The rotor of a small fan motor needs a carrier that also closes the magnetic circuit behind its magnet, a four-pole ring 19.95 mm in diameter and 9 mm high with about 28 µWb per pole. Depths are from the carrier's top. The stator's coils begin 2.1 mm down, and the magnet's lower end is at 12 mm. A brass bush with a 3.6 mm neck is riveted in the centre. The impeller goes over the outside: five ribs grip on a 21.94 mm circle, the room between them is at least 22.4 mm across at the magnet, and five 1.3 mm pegs come through at 5 mm radius. Cooling air must pass from the coils to the space above. It turns at 18,000 rpm in server air, and 500,000 are needed a year.

Flux decides the wall. Half a pole's flux, 14 µWb, passes along 1 mm of steel over a height of about 10 mm, at 1.4 T. A 0.7 mm wall would be at 2 T, which is saturated.

DC01 steel draws well and conducts flux. The cup is drawn in two steps, the second ironing the wall to size, then trimmed, pierced and zinc plated against rust.

It is 22 mm outside and 20 mm inside, which leaves 0.025 mm a side for the magnet's glue. The 12 mm height is the magnet's 9 mm plus a 3 mm outside corner, so the magnet ends where the inside radius begins.

The top has a 3.6 mm hole for the bush, five 1.5 mm holes for the pegs, and five 2.5 mm vents between them at 6.5 mm radius. All lie on the flat, inside the corner, and are pierced after drawing so that they stay round.

CAD program (CadQuery, mm):

```python
"""Rotor cup."""

import cadquery as cq

BLADES = 5
STUD_R = 5
CUP_D = 22
CUP_H = 12
CUP_T = 1
CUP_CORNER = 3
CUP_VENT_D, CUP_VENT_R = 2.5, 6.5  # the turning hub draws air over the coils and out through these
NECK_D = 3.6
PEG_HOLE = 1.5

cup = (
    cq.Workplane("XY")
    .circle(CUP_D / 2)
    .extrude(-CUP_H)
    .faces(">Z")
    .edges()
    .fillet(CUP_CORNER)
    .faces("<Z")
    .shell(-CUP_T)
)

# Holes for the bush, the impeller's pegs and the cooling air
pitch = 360 / BLADES
cup = (
    cup.faces(">Z")
    .workplane(origin=(0, 0, 0))
    .hole(NECK_D)
    .polarArray(STUD_R, 0, 360, BLADES)
    .hole(PEG_HOLE)
    .polarArray(CUP_VENT_R, pitch / 2, 360, BLADES)
    .hole(CUP_VENT_D)
)

result = cup
```
